An exoskeleton's right foot needs a plate for the wearer's shoe to stand on, which also passes the machine's load to the floor. The datum is the point on its top face below the ankle pivot, on the shoe's outer side.

- Ankle block on top: 82 mm long, 30 wide, centred on the datum, with four M5 threads in its base at 69 mm lengthwise by 20 mm across.
- Shoe: 280 mm long, its heel 68 mm behind the datum, between 24 and 120 mm inboard.
- Binding straps are riveted 46 and 146 mm ahead, at 37 and 107 mm inboard, with 3 mm rivets.
- Wires pass through 19 mm inboard, in a 6.5 mm bush.
- Underneath lies a 2 mm foam sole with 25 mm force pads, 74 mm inboard, 30 mm behind and 122 mm ahead. They need solid backing.
- Load: 720 N from the ankle, with the floor bearing at the front pad.
- Nothing may project below. Keep it thin and light.
- 40 a year.

Thickness lifts the wearer and mass swings with every step, so I want a thin, strong plate: 7 mm 7075, milled. It is about 297 mm long and 128 mm wide at the forefoot, with a lobe on the outer side under the ankle block.

The section to check is at the rear rivets, 46 mm ahead. 720 N at 76 mm from there is 55 N m. Less its pockets, the section keeps about 77 mm of full thickness, or 630 mm³, which gives 87 MPa if evenly spread. It will be higher near the block, which is narrow and stands 74 mm to the side of the pad, so that the plate twists too. If the 43 mm of metal outside the first rivet pocket took it all, bending would give 156 MPa, and 49 N m of twist 78 MPa of shear, together about 206 MPa. 7075-T6 yields at about 500 MPa, so a single step won't bend it for good. But every step repeats the load, and from zero to full each time the smooth alloy lasts only up to about 250 MPa, less at a pocket's sharp edge. That leaves little in hand if the 43 mm does take it all. Before anyone walks on one, a plate held by its block must take 720 N at the front pad for more steps than it will ever walk, with no crack at the rivet pockets or the block.

Fifteen 25 mm pockets, 5 mm deep from below, leave a 2 mm skin and save about 100 g. They keep clear of the paths from heel and ball to the ankle, so both force pads have full metal behind them. Four 20 mm pockets take the rivet heads, and the M5 screws are countersunk, so the underside stays flat.

The part in build123d (millimetres):

```python
"""Right foot plate. The origin is the ankle pivot, 67 mm above the brief's datum; +x is inboard, -y ahead, +z up."""

import cmath
import math
from functools import cache
from build123d import *

SOLE_Z = -67
PLATE_T = 7
PLATE_SKIN = 2
DIMPLE_D, DIMPLE_PITCH = 25, 28  # pockets under the plate, clear of the ways from heel and ball to the ankle
DIMPLE_ROWS = [(75, -205, 1), (33, -180, 4), (65, -153, 1), (23, -120, 1), (109, -120, 1), (107, -92, 1), (93, -67, 1), (79, -42, 1), (79, -14, 2), (107, 14, 1), (103, 44, 1)]  # x, y, count
SOLE = [(-16, 43, 4), (-16, -48, 20), (6, -88, 50), (6, -190, 55), (76, -231, 46), (138, -190, 50), (124, -80, 200), (128, 74, 46), (36, 74, 30), (20, 43, 12)]
FOOT_WIRE = (19, 0)
BINDING_X = (24, 120)
TOE_Y = -146
INSTEP_Y = -46
CLEAR = {2.5: 2.9, 3: 3.4, 4: 4.5, 5: 5.5, 6: 6.6}  # ISO 273
Z = Vector(0, 0, 1)
UNDER = (Align.CENTER, Align.CENTER, Align.MAX)
CUT = Mode.SUBTRACT


def track(corners, closed=False):
    """Lines and arcs through corners (x, y) or (x, y, radius)."""
    points, count, bends = [complex(*c[:2]) for c in corners], len(corners), []
    for k, (corner, p) in enumerate(zip(corners, points)):
        if len(corner) < 3 or not closed and k in (0, count - 1):
            bends.append((p, p, []))
            continue
        before, after = (v / abs(v) for v in (p - points[k - 1], points[(k + 1) % count] - p))
        angle = cmath.phase(after / before)
        back = corner[2] * math.tan(abs(angle) / 2)
        bends.append((p - before * back, p + after * back, [(p - before * back, before, corner[2] * abs(angle), math.copysign(1 / corner[2], angle))]))
    stretches = []
    for (_, start, arc), (end, _, _) in zip(bends, bends[1:] + bends[:closed]):
        stretches += arc + ([(start, (end - start) / abs(end - start), abs(end - start), 0)] if abs(end - start) > 1e-6 else [])
    return stretches


def along(stretch, s, side=0):
    """The point s along a stretch and so far to its left."""
    start, heading, _, curve = stretch
    turn = cmath.exp(1j * curve * s)
    p = start + heading * ((turn - 1) / (1j * curve) if curve else s) + 1j * heading * turn * side
    return p.real, p.imag


def curves(stretches, side=0):
    return [Edge.make_three_point_arc(*(along(s, s[2] * f, side) for f in (0, 0.5, 1))) if s[3] else Edge.make_line(along(s, 0, side), along(s, s[2], side)) for s in stretches]


def facing_up(rim):
    face = Face(Wire(rim))
    return face if face.normal_at().Z > 0 else -face


def outline(corners):
    return facing_up(curves(track(corners, closed=True)))


def slab(face, low, high, plane=Plane.XY, mode=Mode.ADD):
    extrude(plane.offset(low) * face, amount=abs(high - low), dir=plane.z_dir * math.copysign(1, high - low), mode=mode)


def spot(point, way=Z):
    """A place on a face, its z pointing out of the face."""
    return Plane(point, z_dir=way).location


def lifted(spots, by):
    return [s * Pos(0, 0, by) for s in spots]


def grid(w, h):
    return [(i * w / 2, j * h / 2) for i in (-1, 1) for j in (-1, 1)]


def drill(spots, d, depth):
    with Locations(*spots):
        Cylinder(d / 2, depth, align=UNDER, mode=CUT)


def countersink(spots, m, depth):
    """For ISO 10642 heads."""
    drill(spots, CLEAR[m], depth)
    with Locations(*spots):
        Cone(m / 2, 1.12 * m, 0.62 * m, align=UNDER, mode=CUT)


BLOCK_SCREWS = [spot((x, y, SOLE_Z), -Z) for x, y in grid(20, 69)]
RIVET_X = (BINDING_X[0] + 13, BINDING_X[1] - 13)


def on_side(points, z):
    return [spot((*p, z), Z * math.copysign(1, z)) for p in points]


def rivet_places():
    return [(x, y) for y in (TOE_Y, INSTEP_Y) for x in RIVET_X]


def dimple_places():
    return [(x + k * DIMPLE_PITCH, y) for x, y, count in DIMPLE_ROWS for k in range(count)]


@cache
def make_right_foot_plate():
    with BuildPart() as plate:
        slab(outline(SOLE), SOLE_Z - PLATE_T, SOLE_Z)
        countersink(lifted(BLOCK_SCREWS, PLATE_T), 5, PLATE_T)
        drill(on_side(dimple_places(), SOLE_Z - PLATE_T), DIMPLE_D, PLATE_T - PLATE_SKIN)
        drill(on_side(rivet_places(), SOLE_Z - PLATE_T), DIMPLE_D - 5, PLATE_T - PLATE_SKIN)
        drill(on_side(rivet_places(), SOLE_Z - PLATE_T), 3.2, PLATE_T)
        drill([Pos(*FOOT_WIRE, SOLE_Z)], 6.5, PLATE_T)
    return plate.part


result = make_right_foot_plate()
```
